The knee head is the moving half of an artificial knee. It joins the socket's pyramid to the axle and to the damper that brakes it. Datum: knee axis and mid-plane, angles from rearward with up positive.
- It is lowered between two bearing inserts that are already in place. Their inner faces lie at y = ±24, with 20 mm bosses reaching in to y = ±20, each with a 1 mm thrust washer.
- Axle 12 mm, locked to the head by an M4 set screw on its flat at y = 15.5.
- Damper pin 8 mm, 25 mm from the axis at +21°. The rod's eye on it is 10 mm wide, with a 7.5 mm radius. Force 7.6 kN.
- Pyramid above: a 34 mm stem that stands at z = 9, with M6 threads from below at x = ±10.5, y = ±5.75. A 4 x 8 mm dowel at x = -13.5, y = 0, pressed 5 mm into the head, squares it. From z = 14.2 the stem widens to a 37.5 mm dome. On this the socket's receiver, 35 mm across at z = 18.8 and 42 mm at z = 23, tilts 7° each way, fore and aft and sideways, about the middle of the knee axis.
- Fixed stop blocks, from y = ±13 to ±24, have faces at -143° for the straight knee and -107.7° for the end of bending, 125.7° later. The faces run from 14.8 mm to at least 25 mm from the axis, less corner radii of 1.5 mm, which leave them flat from 15.9 mm to at least 23.3 mm. The edge between them comes in to 14.1 mm. They take 150 N m together. The arrival at full bend must be cushioned.
- Yearly need: 3,000.

Everything hangs on the two pin bores being parallel, so the head is milled from 7075 with both bored in one set-up.

It is 45.9 mm wide, and 37.9 mm between the washers, which leaves 0.1 mm of end room in all. A channel 21 mm wide and 4 mm deep in each side, open below, lets the head pass down over the insert bosses. Its round end holds the washer.

The damper pin sits in two lugs with a 10.2 mm fork for the eye. Each lug is 6.9 mm thick, and a set screw in one of them holds the pin. The ends of the head are cut back to a hub of 13 mm radius between a nose and a wing, both reaching 20 mm, which meet the stop blocks. A pocket in each wing takes a 5 mm buffer that touches before metal does.

The stem stands in a 34 mm seat, 5 mm deep, and four counterbored holes take its screws from below.

CAD program (CadQuery, mm):

```python
"""Knee head."""

import math
import cadquery as cq

LEVER, LEVER_ANGLE = 25, 21  # knee axis to the damper's upper pin, which is raised as far as the tilted receiver allows, so that the knee brakes until the wearer sits
PIN_X, PIN_Z = LEVER * math.cos(math.radians(LEVER_ANGLE)), LEVER * math.sin(math.radians(LEVER_ANGLE))
LEAD_IN = 0.3
AXLE_D = 12
AXLE_SCREW_Y = 15.5
AXLE_SCREW_D = 4
AXLE_SCREW_ANGLE = -10
AXLE_RELIEF = (12.4, 12)
INSERT_Y = 24
INSERT_BOSS = 4
WASHER_THICK = 1
HEAD_HALF = INSERT_Y - WASHER_THICK - 0.05
HUB_R, HUB_HALF = 13, HEAD_HALF - INSERT_BOSS  # the hub's rim runs round the insert's boss and backs the wing
CHANNEL_WIDTH, CHANNEL_FLARE = 21, 15  # a channel in each side of the head passes that boss; its front wall flares, clear of the nose's root
HEAD_R, HEAD_NOSE_R, HEAD_BLEND = 14, 20, 3.1
LUG_R, LUG_HALF, FORK_WIDTH, FORK_ROOT, FORK_R = 8.5, 12, 10.2, 13.5, 3.1
STEM_D = 34
STEM_END = 9
DOME_D = 37.5
DISH_D = DOME_D + 0.5
DISH_DEPTH = 4
STEM_SCREWS = [(x, y) for x in (-10.5, 10.5) for y in (-5.75, 5.75)]
STEM_SCREW_CLEAR = 6.4
STEM_COUNTERBORE = 10.5
STEM_SCREW_SEAT = -4.5
STEM_DOWEL = (4, 8)
STEM_DOWEL_AT = (-13.5, 0)
DOWEL_SEAT = 5
DOWEL_DRILL = (3.9, 5.6)
WING_ANGLE = 18
WING_REACH = 20
NOSE_ANGLE = -143
BUFFER_D, BUFFER_LENGTH, BUFFER_POCKET, BUFFER_REACH, BUFFER_Y = 5, 3, (5.5, 2.5), 17.5, 15.5  # each pocket runs out at its wing's end
PIN_D = 8
PIN_SCREW_D = 3
PIN_SCREW_Y = 8.6
SIDES = (-1, 1)  # lateral, medial


def polar(radius, angle):
    return radius * math.cos(math.radians(angle)), radius * math.sin(math.radians(angle))


def bore(d, start, way, depth):
    """A cutter for a hole from a point along a direction."""
    return cq.Workplane(obj=cq.Solid.makeCylinder(d / 2, depth, cq.Vector(*start), cq.Vector(*way)))


def head_side(lugs, half):
    """The head from its side view: its middle with the lugs, or its ends, which are cut away between nose and wing for the stop blocks."""
    tangent = LEVER_ANGLE - math.degrees(math.acos((HEAD_R - LUG_R) / LEVER))
    tip = polar(WING_REACH, WING_ANGLE)
    if lugs:
        back = PIN_X - math.sqrt(LUG_R**2 - (HEAD_R - PIN_Z) ** 2)
    else:
        back = tip[0] - (HEAD_R - tip[1]) * math.tan(math.radians(WING_ANGLE))
    hub = HEAD_R if lugs else HUB_R
    brow = (-math.sqrt(HEAD_NOSE_R**2 - HEAD_R**2), HEAD_R)
    chin, shoulder = polar(HEAD_NOSE_R, NOSE_ANGLE), (back, HEAD_R)
    roots = [polar(hub, NOSE_ANGLE), polar(hub, tangent if lugs else WING_ANGLE)]
    view = (
        cq.Workplane("XZ", origin=(0, half, 0))
        .moveTo(*shoulder)
        .lineTo(*brow)
        .threePointArc((-HEAD_NOSE_R, 0), chin)
        .lineTo(*roots[0])
        .threePointArc((0, -hub), roots[1])
    )
    if lugs:
        dx, dz = polar(LUG_R, tangent)
        view = view.lineTo(PIN_X + dx, PIN_Z + dz).threePointArc((PIN_X + LUG_R, PIN_Z), shoulder)
    else:
        view = view.lineTo(*tip)
    body = view.close().extrude(2 * half)
    for x, z in (roots[0], shoulder if lugs else roots[1]):
        body = body.edges("|Y").edges(cq.selectors.NearestToPointSelector((x, 0, z))).fillet(HEAD_BLEND)
    return body


head = head_side(lugs=False, half=HEAD_HALF).union(head_side(lugs=True, half=LUG_HALF))

fork = (
    cq.Workplane("XY")
    .box(PIN_X + LUG_R + 6 - FORK_ROOT, FORK_WIDTH, 2 * (HEAD_R + DISH_DEPTH), centered=(False, True, True))
    .edges("|Z and <X")
    .fillet(FORK_R)
    .translate((FORK_ROOT, 0, 0))
)
head = head.cut(fork)

for side in SIDES:
    for angle in (-90, -90 - CHANNEL_FLARE):
        channel = (
            cq.Workplane("XZ", origin=(0, side * HUB_HALF, 0))
            .center(*polar(HEAD_NOSE_R / 2, angle))
            .slot2D(HEAD_NOSE_R + CHANNEL_WIDTH, CHANNEL_WIDTH, angle)
            .extrude(-side * INSERT_BOSS)
        )
        head = head.cut(channel)

stem_seat = (
    cq.Workplane("XZ")
    .polyline([
        (0, STEM_END),
        (STEM_D / 2, STEM_END),
        (STEM_D / 2, HEAD_R - LEAD_IN),
        (STEM_D / 2 + LEAD_IN, HEAD_R),
        (DISH_D / 2, HEAD_R),
        (DISH_D / 2 + DISH_DEPTH, HEAD_R + DISH_DEPTH),
        (0, HEAD_R + DISH_DEPTH),
    ])
    .close()
    .revolve(360, (0, 0, 0), (0, 1, 0))
)
head = head.cut(stem_seat)

head = head.cut(bore(AXLE_D, (0, -HEAD_HALF, 0), (0, 1, 0), 2 * HEAD_HALF))
head = head.cut(bore(PIN_D, (PIN_X, -HEAD_HALF, PIN_Z), (0, 1, 0), 2 * HEAD_HALF))
head = (
    head.edges("%CIRCLE")
    .filter(lambda e: e.IsClosed() and abs(e.Center().y) > FORK_WIDTH)
    .chamfer(LEAD_IN)
)
head = head.cut(bore(AXLE_RELIEF[0], (0, -AXLE_RELIEF[1], 0), (0, 1, 0), 2 * AXLE_RELIEF[1]))

screw_x, screw_z = polar(1, AXLE_SCREW_ANGLE)
head = head.cut(bore(AXLE_SCREW_D, (0, AXLE_SCREW_Y, 0), (screw_x, 0, screw_z), HEAD_R))

for spot in STEM_SCREWS:
    head = head.cut(bore(STEM_SCREW_CLEAR, (*spot, STEM_SCREW_SEAT), (0, 0, 1), STEM_END - STEM_SCREW_SEAT))
    head = head.cut(bore(STEM_COUNTERBORE, (*spot, STEM_SCREW_SEAT), (0, 0, -1), HEAD_R))
for d, depth in ((STEM_DOWEL[0], DOWEL_SEAT), DOWEL_DRILL):
    head = head.cut(bore(d, (*STEM_DOWEL_AT, STEM_END), (0, 0, -1), depth))

# the buffers' pockets, in the wing's underside
for side in SIDES:
    pocket = (
        cq.Workplane("XY", origin=(BUFFER_REACH + BUFFER_D / 2, side * BUFFER_Y, BUFFER_POCKET[1]))
        .slot2D(BUFFER_D + BUFFER_POCKET[0], BUFFER_POCKET[0])
        .extrude(-BUFFER_LENGTH)
        .rotate((0, 0, 0), (0, 1, 0), -WING_ANGLE)
    )
    head = head.cut(pocket)

head = head.cut(bore(PIN_SCREW_D, (PIN_X, PIN_SCREW_Y, PIN_Z), (1, 0, 0), LUG_R + 1))

result = head
```
